- Needed: one a year, for a tunnel rover. It bridges two spines and carries the sampling arm.
- Datum: the deck's centre, x forward, y left.
- Spines: flat tops 38.1 mm wide, centred at y ±57.15 mm. M3 threads at (±45.0, ±64.1) and (±31.2, ±50.2) mm.
- Arm's stand: footprint 43 × 58 mm centred at (19.05, −8); M3 bolts at x 12.05 and 26.05, y 0 and −20 mm, with nuts underneath.
- Later instruments use a standard pattern: a 12.7 mm hole with 3.6 mm holes on a 19.56 mm circle. Offer as many places as fit. Cable ties need holes too.
- Load: 3.9 N m from a stalled arm, in any direction.
- Dust and drips.

A flat plate does this job, because the spines already support both sides and leave only 76.2 mm between them. It covers both spines at 152.4 mm wide, and is 114.3 mm long to take three rows of the accessory pattern.

That gives twelve 12.7 mm holes, at x 0 and ±38.1, y ±19.05 and ±57.15 mm, with 3.6 mm holes round them. The arm's stand covers four of them wholly or partly, those at x 0 and 38.1, y ±19.05 mm, so eight places stay open for instruments. At the four corner places the deck's own screws take two of the small holes. Small holes that would come too close to the stand's four bolts are left out.

The thickness has to allow for all those holes. Along a row at y 19.05 about 47 mm of metal remains. With 2 mm sheet its section modulus is 47 × 2² / 6 = 31 mm³. Half the arm's moment goes to each side, so 1,950 / 31 gives about 60 MPa. The yield of 5052-H32 is around 190 MPa.

One laser program cuts everything, so the extra holes need no drilling. No bends are needed.

The part in FreeCAD (millimetres):

```python
"""Deck."""

import math

import FreeCAD as App
import Part
from FreeCAD import Vector

PITCH = 19.05
BIG_HOLE = 12.7
SMALL_HOLE = 3.6
RING_R = 9.78  # eight holes on the 0.770 in circle
WIDE_XY = PITCH / math.sqrt(2)
SHEET_T = 2
DECK_X, DECK_L, DECK_W, DECK_R = 8 * PITCH, 6 * PITCH, 8 * PITCH, 2
SERVO_MID = 10
HORN_R = 7
ARM_X = 9 * PITCH
RISER_BOLTS = [(x, y) for x in (-HORN_R, HORN_R) for y in (0, -2 * SERVO_MID)]


def polar(r, angle):
    return r * math.cos(math.radians(angle)), r * math.sin(math.radians(angle))


def corners(x, y):
    return [(-x, -y), (x, -y), (x, y), (-x, y)]


def pierced(plate, holes):
    """A plate with round holes, given as (x, y, diameter)."""
    return plate.cut([Part.makeCylinder(d / 2, SHEET_T + 2, Vector(x, y, -1)) for x, y, d in holes])


def deck_holes():
    big = [(2 * PITCH * i, PITCH * j) for i in (-1, 0, 1) for j in (-3, -1, 1, 3)]
    group = [*(polar(RING_R, 45 * k) for k in range(8)), *corners(WIDE_XY, WIDE_XY), *(polar(PITCH, 90 * k) for k in range(4)), *corners(PITCH, PITCH), *corners(PITCH, PITCH / 2), *corners(PITCH / 2, PITCH)]
    small = {(round(x + u, 3), round(y + v, 3)) for x, y in big for u, v in group}
    bolts = [(ARM_X - DECK_X + x, y) for x, y in RISER_BOLTS]
    small = [(x, y) for x, y in sorted(small) if abs(x) < DECK_L / 2 - SMALL_HOLE and abs(y) < DECK_W / 2 - SMALL_HOLE]
    small = [(x, y) for x, y in small if all(math.hypot(x - u, y - v) > SMALL_HOLE + SHEET_T for u, v in bolts)]
    return [(x, y, BIG_HOLE) for x, y in big] + [(x, y, SMALL_HOLE) for x, y in small + bolts]


def make_deck():
    plate = Part.makeBox(DECK_L, DECK_W, SHEET_T, Vector(-DECK_L / 2, -DECK_W / 2, 0))
    upright = [e for e in plate.Edges if e.BoundBox.ZLength > SHEET_T / 2]
    return pierced(plate.makeFillet(DECK_R, upright), deck_holes())


result = make_deck()
Part.show(result)
```
